- Dealers reach a drone's electronics and wing locks through an opening in its spine. This piece closes it, flush with the curved skin.
- Datum: the opening's rear edge, the centre line, and the skins' parting level.
- Opening: 189.5 x 83 mm, corners of 3.2 mm. The outer surface is supplied; it lies about 60 mm high at 44 mm ahead.
- Along each side stands a 3 mm web, inner face 40 mm out, its top edge 1.2 mm under the outer surface.
- In front, a 3 mm frame starts 192.5 mm ahead. It has a slot 18 mm wide, from 52.5 to 55.9 mm high.
- A metal block with an M4 thread lies on the centre line, 44 mm ahead, top face 20 mm high.
- Air at 30 m/s can suck with about 9 N.
- It is opened often, by hand and one key, in rain and sun. 200 a year.

The curved outside, a deep pillar and an undercut grip in one piece would need a costly mould. At 200 a year I print it in PA12 powder and paint it.

The panel is 1.6 mm thick, with 0.3 mm of gap at the sides and 0.6 mm at each end. Ledges rest on the webs, and a skirt inside them keeps the panel from shifting sideways.

In front, a tongue 16 mm wide and 2.4 mm thick goes 2.5 mm into the frame's slot. So one screw is enough. It passes down an 8 mm pillar, about 40 mm tall, that stands on the metal block. The screw therefore clamps pillar to block and does not pull the thin panel inward. Its head is countersunk flush.

Near the rear is a recess, 16 mm wide, with a 3 mm undercut for a fingernail. It has a floor, and its walls run up into the curved panel. With a level top, 0.5 mm under the outer surface at the rear corners, the front wall would stop short of the panel: a slit about 14 mm wide and up to 0.6 mm high would let rain in. So the top slopes with the spine, and lies about 0.25 mm inside the panel on the centre line and deeper beside it. Rain still gets in at the 0.6 mm seams at both ends, which lie open above the electronics. I therefore ask the designer of the boards below to coat them against wet with 0.05 mm of acrylic lacquer, their contacts left bare.

The part in build123d (millimetres):

```python
"""Avionics hatch. Its tongue goes into the frame in front, and one flush screw draws its pillar down on the metal block.
X runs forward and Z up: the opening's rear edge is at X = 419.5, and the skins' parting level at Z = 217."""

import math
from bisect import bisect
from functools import cache
from build123d import *

MID = 217  # parting plane of the body shells
BODY_WALL = 1.1
GLUE = 0.1  # bond line between a frame and a skin
BODY = [(30, 19, 20, 19, 18, 2.0, 50, 50), (60, 19, 20, 19, 18, 2.0, 120, 140), (100, 22, 24, 22, 23, 2.1, 250, 400),
        (150, 27, 31, 27, 35, 2.2, 700, 1800), (220, 35, 40, 35, 49, 2.3, 1400, 4500), (300, 44, 48, 45, 58, 2.4, 2100, 7500),
        (380, 52, 55, 55, 65, 2.5, 2500, 9000), (460, 58, 60, 59, 68, 2.5, 2600, 8500), (540, 62, 64, 55, 66, 2.5, 2500, 5000),
        (600, 64, 65, 49, 62, 2.5, 1700, 2200), (650, 65, 65, 42, 56, 2.5, 500, 800)]
SPINE_FULLNESS, CHEEK_DEPTH = 1.8, 16
FOIL = [(0, 0, 0), (0.02, 11, 9), (0.08, 22, 15), (0.2, 32, 20), (0.35, 35, 22), (0.55, 31, 20), (0.75, 21, 14), (0.9, 10, 7), (1, 1.5, 1.5)]
TE_R = FOIL[-1][1]
ROOT_X, ROOT_Y, ROOT_CHORD, SEAM_ANGLE = 239, 199, 302, 7.6  # trailing edge at the wing joint
CENTRE_SPAN, CENTRE_TE, CENTRE_LE, CENTRE_FOIL = 170, 122, 611, (1.26, 1.42)  # the wing's edges and thickness this far inboard of the joint
PLY = 3
KEEL_Y = 41.5
BAY_FRAME_X = 418
GIMBAL_FRAME_X = 613.5
UP, DOWN = 1, -1  # the side of the parting plane
HATCHES = {"avionics": (UP, BAY_FRAME_X + PLY / 2, 609), "airbag": (UP, 280, 410), "parachute": (DOWN, 236, 451)}  # side, aft end, fore end
HATCH_GAP, HATCH_R, HATCH_WALL, SKIRT, HATCH_SCREW_X, NAIL_X = 0.3, 3.2, 1.6, 1.5, 463.5, 440
TONGUE = (8, 270.3, 272.7)
JOINER_Z = 222
YOKE = 30


def sin(degrees):
    return math.sin(math.radians(degrees))


def cos(degrees):
    return math.cos(math.radians(degrees))


def tan(degrees):
    return math.tan(math.radians(degrees))


def spline(xs, ys):
    """The batten curve through these points, as a function."""
    h = [b - a for a, b in zip(xs, xs[1:])]
    lean, bend = [0.0], [0.0]
    for k in range(1, len(h)):
        pivot = 2 * (h[k - 1] + h[k]) - h[k - 1] * lean[-1]
        lean.append(h[k] / pivot)
        bend.append((6 * ((ys[k + 1] - ys[k]) / h[k] - (ys[k] - ys[k - 1]) / h[k - 1]) - h[k - 1] * bend[-1]) / pivot)
    bend.append(0.0)
    for k in range(len(h) - 1, 0, -1):
        bend[k] -= lean[k] * bend[k + 1]

    def value(x):
        k = min(max(bisect(xs, x) - 1, 0), len(h) - 1)
        t = (x - xs[k]) / h[k]
        return ys[k] * (1 - t) + ys[k + 1] * t - h[k] ** 2 * t * (1 - t) * ((2 - t) * bend[k] + (1 + t) * bend[k + 1]) / 6
    return value


def fair(stations, rows):
    """The row at any station, faired through a table's rows."""
    columns = [spline(stations, column) for column in zip(*rows)]
    return cache(lambda at: [column(at) for column in columns])


def curve(points):
    return Edge.make_spline([Vector(p) for p in points], parameters=list(range(len(points))))


def closed(*runs):
    """A wire of curves through each run of points, joined by straight lines."""
    edges = []
    for run, after in zip(runs, runs[1:] + runs[:1]):
        if len(run) > 1:
            edges.append(curve(run))
        if (Vector(run[-1]) - Vector(after[0])).length > 1e-6:
            edges.append(Edge.make_line(run[-1], after[0]))
    return Wire(edges)


ORDINATE = {side: spline([math.sqrt(r[0]) for r in FOIL], [r[column] for r in FOIL]) for side, column in ((UP, 1), (DOWN, 2))}
BODY_ROW = fair([r[0] for r in BODY], [r[1:] for r in BODY])


def foil(side, share, chord, thick):
    """Height of the airfoil at a share of its chord, with a round trailing edge."""
    return (thick * ORDINATE[side](math.sqrt(share)) + (1 - thick) * TE_R * share) * math.sqrt(1 - math.exp(2 * (share - 1) * chord / TE_R))


def blend(a, b, width):
    return max(a, b) + max(1 - abs(a - b) / width, 0) ** 3 * width / 6


def body_square(side, x, y):
    """The square of the body's height, below 0 beyond its edge: spine or belly, blended into the wing."""
    half, high, belly_half, deep, full, upper_blend, lower_blend = BODY_ROW(x)
    inboard = (ROOT_Y + (x - ROOT_X) * tan(SEAM_ANGLE) - y) / CENTRE_SPAN
    root_le = ROOT_X + ROOT_CHORD * cos(SEAM_ANGLE)
    te, le = ROOT_X + (CENTRE_TE - ROOT_X) * inboard, root_le + (CENTRE_LE - root_le) * inboard
    thick = 1 + (CENTRE_FOIL[side < 0] - 1) * inboard
    if x > le:
        wing = (le - x) / (le - te) * (thick * ORDINATE[side](0.01) / 0.01) ** 2
    elif x < te:
        wing = 2 * TE_R * (x - te) - (x - te) ** 2 / 2
    else:
        wing = foil(side, (le - x) / (le - te), le - te, thick) ** 2
    wing -= max(-inboard * CENTRE_SPAN - 3, 0) ** 3 / 250  # closes the loft outboard of the joint
    if side == UP:
        return blend(high ** 2 * (1 - (y / half) ** max(SPINE_FULLNESS, 4 - full)), wing, upper_blend)
    cheek = CHEEK_DEPTH ** 2 * (1 - (y / half) ** 2)
    return blend(deep ** 2 * (1 - (y / belly_half) ** full), blend(wing, cheek, min(lower_blend, 300)), lower_blend)


@cache
def body_edge(side, x):
    """Half width at which this side's surface runs out."""
    inside, outside = 0, 330
    for _ in range(36):
        y = (inside + outside) / 2
        inside, outside = (y, outside) if body_square(side, x, y) > 0 else (inside, y)
    return inside


def body_width(side, x):
    """Half width of a shell's rim: along the fuselage the lower follows the upper."""
    own = body_edge(side, x)
    return own + (body_edge(UP, x) - own) * min(max((180 - own) / 60, 0), 1)


def body_height(side, x, y):
    near = [(math.floor(x), 1 - x % 1), (math.floor(x) + 1, x % 1)]
    shift = sum(share * (body_edge(side, at) - body_width(side, at)) * (abs(y) / body_width(side, at)) ** 3 for at, share in near)
    return math.sqrt(max(body_square(side, x, abs(y) + shift), 0))


def within(height, side, x, y, depth):
    """Height of the surface that lies depth inside a skin: the lowest place of a ball that rolls on it."""
    def rest(dx, dy):
        return height(side, x + dx, y + dy) - math.sqrt(max(depth ** 2 - dx ** 2 - dy ** 2, 0))
    gx, gy = (height(side, x - 0.5, y) - height(side, x + 0.5, y)), (height(side, x, y - 0.5) - height(side, x, y + 0.5))
    steep = math.hypot(gx, gy) + 1e-9
    return min(rest(gx / steep * depth * sin(a), gy / steep * depth * sin(a)) for a in range(0, 91, 6))


UPRIGHT = Rot(90, 0, 0)  # a flat piece's Y points up
KEEL = Pos(0, KEEL_Y, MID) * UPRIGHT
HATCH_SCREW = Pos(HATCH_SCREW_X, 0, MID + body_height(UP, HATCH_SCREW_X, 0) - 0.6)
BODY_SKIN = (body_height, BODY_WALL + GLUE, Pos(0, 0, MID))


def room(skin, place, thick):
    """For a flat piece that stands in a skin: how far it may reach up or down at each X."""
    height, depth, frame = skin
    plane = Plane(frame.inverse() * place)
    faces = [plane.origin + plane.z_dir * t for t in (-thick / 2, thick / 2)]
    return cache(lambda side, s: min(within(height, side, p.X + plane.x_dir.X * s, p.Y + plane.x_dir.Y * s, depth) for p in faces))


def notch(x0, x1, y0, y1, corner=0, mode=Mode.SUBTRACT):
    with Locations(((x0 + x1) / 2, (y0 + y1) / 2)):
        RectangleRounded(abs(x1 - x0), abs(y1 - y0), corner, mode=mode) if corner else Rectangle(abs(x1 - x0), abs(y1 - y0), mode=mode)


def drill(diameter, depth, *places, sink=0, point=True):
    """Holes down the Z of each place, depth deep at the full diameter, and countersunk to sink."""
    r = diameter / 2
    mouth = [(sink / 2, 1), (sink / 2, 0), (r, r - sink / 2)] if sink else [(r, 1)]
    tool = Solid.revolve(Plane.XZ * Face(Wire.make_polygon([(0, 1), *mouth, (r, -depth), (0, -depth - point * r * tan(31))])), 360, Axis.Z)
    with Locations(*places):
        add(tool, mode=Mode.SUBTRACT)


def disc(diameter, z0, z1, bore=0, at=(0, 0), mode=Mode.ADD):
    solid = Solid.make_cylinder(diameter / 2, z1 - z0, Plane((*at, z0)))
    add(solid.cut(Solid.make_cylinder(bore / 2, z1 - z0, Plane((*at, z0)))) if bore else solid, mode=mode)


def prism(points, z0, z1, plane=Plane.XY):
    return Solid.extrude(plane.offset(z0) * Face(Wire.make_polygon(points)), plane.z_dir * (z1 - z0))


def hatch_plan(name, gap=0.0):
    _, aft, fore = HATCHES[name]
    with BuildSketch(mode=Mode.PRIVATE) as plan:
        notch(aft + 2 * gap, fore - (2 if name == "avionics" else 3) * gap, gap - KEEL_Y, KEEL_Y - gap, HATCH_R, Mode.ADD)
    return plan.sketch_local.face()


def hatch_panel(name):
    """A piece of the spine or belly, with a ledge that lies on each keel web and a skirt inside it."""
    reach, wires, (side, aft, fore) = room(BODY_SKIN, KEEL, PLY), [], HATCHES[name]
    inner, outer = KEEL_Y - PLY / 2 - 0.2, KEEL_Y + 0.3
    for k in range(9):
        x = aft + (fore - aft) * k / 8
        seat = reach(side, x) + 0.08
        top = [(x, y := outer * j / 10, MID + side * body_height(side, x, y)) for j in range(-10, 11)]
        under = [(x, y := (inner - SKIRT) * j / 10, MID + side * within(body_height, side, x, y, HATCH_WALL)) for j in range(10, -11, -1)]
        ledge = [(y, MID + side * h) for y, h in ((outer, seat), (inner, seat), (inner, seat - 3), (inner - SKIRT, seat - 3))]
        wires.append(closed(top, *([(x, y, z)] for y, z in ledge), under, *([(x, -y, z)] for y, z in ledge[::-1])))
    add(Solid.make_loft(wires))
    extrude(hatch_plan(name, HATCH_GAP), 400, dir=(0, 0, 1), mode=Mode.INTERSECT)


def crown(side, x, y=0):
    """A height within the wall of the spine or belly."""
    return MID + side * within(body_height, side, x, y, BODY_WALL / 2)


half, under, top = TONGUE
root, tip, foot = HATCHES["avionics"][2] - 1.5, GIMBAL_FRAME_X + 1, JOINER_Z + YOKE / 2 - HATCH_SCREW.position.Z
x, z = NAIL_X, crown(UP, NAIL_X, half + 1.5)
with BuildPart() as part:
    hatch_panel("avionics")
    add(prism([(root - 12, crown(UP, root - 12, half)), (root - 3, under), (tip, under), (tip, top - 0.8), (tip - 1, top), (root, top), (root, crown(UP, root, half))], -half, half, Plane.XZ))
    with Locations(HATCH_SCREW):
        disc(8, foot, -0.5)
        disc(13, -4.5, -0.6)
    drill(4.4, -foot, HATCH_SCREW, sink=9.1)
    rear, front = x - 4.5, x + 8.5
    # the recess's walls and floor: their top slopes with the spine and lies inside the panel, so that no rain gets in
    add(prism([(rear, z - 5), (front, z - 5), (front, crown(UP, front, half)), (rear, crown(UP, rear, half))], -half - 1.5, half + 1.5, Plane.XZ))
    nail = [(x, z + 3), (x, z - 1.2), (x - 3, z - 1.2), (x - 3, z - 3.6), (x + 3, z - 3.6), (x + 7, z), (x + 7, z + 3)]
    add(prism(nail, -half, half, Plane.XZ), mode=Mode.SUBTRACT)  # a recess with a lip for a fingernail

result = part.part
```
